The head of our robot nods on a small actuator in the neck. What's missing is the piece between that actuator's output and the head.

Datum is the nod axis. The actuator's output face looks to the left, 19 mm left of the neck's middle. It has an 8.17 mm pilot standing 1 mm proud and four M2.5 threads on a 16 mm circle, at 45 degrees to the vertical. The actuator's body, 32 mm across, lies to the right of that face.

The head's floor is 60 mm above the axis. Four M3 x 10 screws come down through its 5 mm: 17 mm left and right of the middle, 2 and 18 mm ahead of the axis. The opening in the head round the neck is 58 mm wide, centred, and everything including screw heads must stay inside it.

The actuator peaks at 6 N m; the head weighs about 1 kg. Indoor use, 200 a year.

An upright on the output face and a shelf under the head's floor make an L. Milled from one piece of 6061, the two faces are square to each other without a joint. The loads are small, so the stronger alloy isn't needed. It is anodised black.

The upright is 5 mm thick. It starts as a 13 mm radius round the pilot and widens to 28 mm at the top, leaning forward because the head's screws lie ahead of the axis. Its outer face is 24 mm from the middle. With 2.5 mm screw heads that makes 26.5, inside the opening's 29.

The shelf is 6 mm thick, tapped through for the four M3 screws, which need 5 mm. Its underside is 54 mm above the axis, far clear of the actuator's 16 mm radius. The pilot bore is 8.2 mm wide and 1.3 mm deep, so the faces meet before the pilot bottoms.

CAD program (build123d, mm):

```python
"""Head bracket."""

import math
from typing import NamedTuple
from build123d import *

X, Y, Z = Vector(1, 0, 0), Vector(0, 1, 0), Vector(0, 0, 1)
CUT = Mode.SUBTRACT
PITCH = {2: 0.4, 2.5: 0.45, 3: 0.5, 4: 0.7, 5: 0.8, 6: 1, 8: 1.25, 10: 1.5}
CLEARANCE = {2: 2.4, 2.5: 2.9, 3: 3.4, 4: 4.5, 5: 5.5, 6: 6.6, 8: 9}
CAP_HEAD = {2: 3.8, 2.5: 4.5, 3: 5.5, 4: 7, 5: 8.5, 6: 10, 8: 13}  # ISO 4762
SUNK_HEAD = 2.24  # ISO 10642, times the thread
DRILL_POINT = math.tan(math.radians(20))  # 140 degree carbide drills
LEAD_IN = 0.4


def at(x, y, z, way=Z, across=None):
    """A place whose z axis points along way."""
    return Location(Plane((x, y, z), x_dir=across, z_dir=way))


def polar(r, angle):
    return r * math.cos(math.radians(angle)), r * math.sin(math.radians(angle))


def on_circle(r, angles, z, way=Z):
    return [at(*polar(r, a), z, way) for a in angles]


class Bolts(NamedTuple):
    """A pattern of screws: where their heads bear, thread, clamped length, screw length, and "cap" or "sunk"."""

    places: list
    d: float
    grip: float
    length: float
    head: str = "cap"

    def moved(self, frame):
        return self._replace(places=[frame * p for p in self.places])


MINI_PILOT_R = 4.1
MINI_PILOT_HEIGHT = 1
MINI_OUTPUT_BOLT_R = 8
MINI_ANGLES = (45, 135, 225, 315)
NECK_WALL = 5
NECK_PITCH_DRIVE = at(19, 0, 0, -X, -Z)
HEAD_SHIFT = 12  # the head's own middle lies this far ahead of the axis
SKULL = Pos(0, -HEAD_SHIFT, 0)
SHELF_Z = 60
SHELF = 5
HEAD_BOLTS = Bolts([at(a * 17, y, SHELF_Z + SHELF) for a in (-1, 1) for y in (-6, 10)], 3, SHELF, 10)


def outline(*corners):
    """A sketch through corners (u, v) or (u, v, radius)."""
    points = [Vector(c[0], c[1]) for c in corners]
    ends = []
    for k, (corner, p) in enumerate(zip(corners, points)):
        a, b = (points[k - 1] - p).normalized(), (points[(k + 1) % len(points)] - p).normalized()
        r, half = corner[2] if len(corner) > 2 else 0, math.radians(a.get_angle(b)) / 2
        ends.append((p + a * (r / math.tan(half)), p + (a + b).normalized() * (r / math.sin(half) - r), p + b * (r / math.tan(half))) if r else (p,))
    edges = []
    for here, after in zip(ends, ends[1:] + ends[:1]):
        if len(here) > 1:
            edges.append(Edge.make_three_point_arc(*here))
        if (after[0] - here[-1]).length > 1e-6:
            edges.append(Edge.make_line(here[-1], after[0]))
    face = Face(Wire(edges))
    return face if face.normal_at().Z > 0 else -face


def oblong(u0, u1, v0, v1, r=0):
    return outline((u0, v0, r), (u1, v0, r), (u1, v1, r), (u0, v1, r))


def lug(r, *corners):
    """A circle about the origin with tangents to the first and the last of the corners, which run anticlockwise."""
    first, last = Vector(*corners[0][:2]), Vector(*corners[-1][:2])
    start = first.normalized().rotate(Axis.Z, -math.degrees(math.acos(r / first.length))) * r
    end = last.normalized().rotate(Axis.Z, math.degrees(math.acos(r / last.length))) * r
    points = [start, *(Vector(*c) for c in corners), end]
    return Face(Wire([*(Edge.make_line(p, q) for p, q in zip(points, points[1:])), Edge.make_three_point_arc(end, -(first + last).normalized() * r, start)]))


def slab(axis, start, end, face, bevels=(0, 0)):
    """The sketch drawn along an axis (X: y, z; Y: x, z; Z: x, y), with chamfers at its start and end."""
    way = {"X": X, "Y": Y, "Z": Z}[axis]
    plane = {"X": Plane.YZ, "Y": Plane.XZ, "Z": Plane.XY}[axis]
    solid = Solid.extrude(Pos(way * start) * (plane * face), way * (end - start))
    for level, size in zip((start, end), bevels):
        if size:
            solid = solid.chamfer(size, None, [e for e in solid.edges() if all(abs((e @ t).dot(way) - level) < 1e-4 for t in (0, 0.3, 0.7))])
    return solid


def prism(axis, start, end, *faces, mode=Mode.ADD, bevels=(0, 0)):
    add([slab(axis, start, end, f, bevels) for f in faces], mode=mode)


def spun(*corners):
    """A solid about Z from its half section (r, z) or (r, z, chamfer)."""
    points = []
    for k, c in enumerate(corners):
        p = Vector(*c[:2])
        points += [p + (Vector(*n[:2]) - p).normalized() * c[2] for n in (corners[k - 1], corners[(k + 1) % len(corners)])] if len(c) > 2 else [p]
    return Solid.revolve(Face(Wire.make_polygon([(p.X, 0, p.Y) for p in points])), 360, Axis.Z)


def turned(*corners, place=Location(), mode=Mode.ADD):
    add(place * spun(*corners), mode=mode)


def clearance(*patterns, sink=0):
    """Clearance holes, with countersinks, or with counterbores that reach sink above the heads' seats."""
    tools = []
    for b in patterns:
        r, head = CLEARANCE[b.d] / 2, SUNK_HEAD * b.d / 2 if b.head == "sunk" else CAP_HEAD[b.d] / 2 + 0.25
        seat = [(0, sink), (head, sink), (head, 0)] if sink else [(0, 0), (head, 0)] if b.head == "sunk" else [(0, 0)]
        tool = spun(*seat, (r, r - head if b.head == "sunk" else 0), (r, -b.grip), (0, -b.grip))
        tools += [p * tool for p in b.places]
    add(tools, mode=CUT)


def tap_depth(b):
    return math.ceil(2 * (b.length - b.grip + 1.5 * PITCH[b.d])) / 2


def tapped(*patterns, through=0):
    """Threads for the screws: blind, over a tap-drill hole with its point, or through a wall of that thickness."""
    tools = []
    for b in patterns:
        core, end = (b.d - PITCH[b.d]) / 2, -b.grip - (through or tap_depth(b))
        floor = [(0, end)] if through else [(core, end), (core, end - 2 * PITCH[b.d]), (0, end - 2 * PITCH[b.d] - core * DRILL_POINT)]
        tool = spun((0, -b.grip), (b.d / 2, -b.grip), (b.d / 2, end), *floor)
        tools += [p * tool for p in b.places]
    add(tools, mode=CUT)


def seat(place, r, depth, lip=0, through=0):
    """A bore with a lead-in and a shoulder, into the face at place; lip is the radius of the hole that goes on through."""
    floor = [(lip, -depth), (lip, -through), (0, -through)] if lip else [(0, -depth)]
    turned((0, 0), (r + LEAD_IN, 0), (r, -LEAD_IN), (r, -depth), *floor, place=place, mode=CUT)


def mini_output_bolts(grip, length, head="sunk"):
    return Bolts(on_circle(MINI_OUTPUT_BOLT_R, MINI_ANGLES, -grip, -Z), 2.5, grip, length, head)


def mini_seat(place, bolts, sink=0):
    seat(place, MINI_PILOT_R, MINI_PILOT_HEIGHT + 0.3)
    clearance(bolts.moved(place), sink=sink)


HEAD_OUTPUT_BOLTS = mini_output_bolts(NECK_WALL, 10, "cap")

face = NECK_PITCH_DRIVE.position.X
with BuildPart() as part:
    prism("X", face, face + NECK_WALL, lug(13, (4, SHELF_Z), (-24, SHELF_Z)))
    prism("Z", SHELF_Z - 6, SHELF_Z, oblong(-23, face, -23, 3))
    mini_seat(NECK_PITCH_DRIVE, HEAD_OUTPUT_BOLTS)
    tapped(HEAD_BOLTS.moved(SKULL), through=6)

result = part.part
```
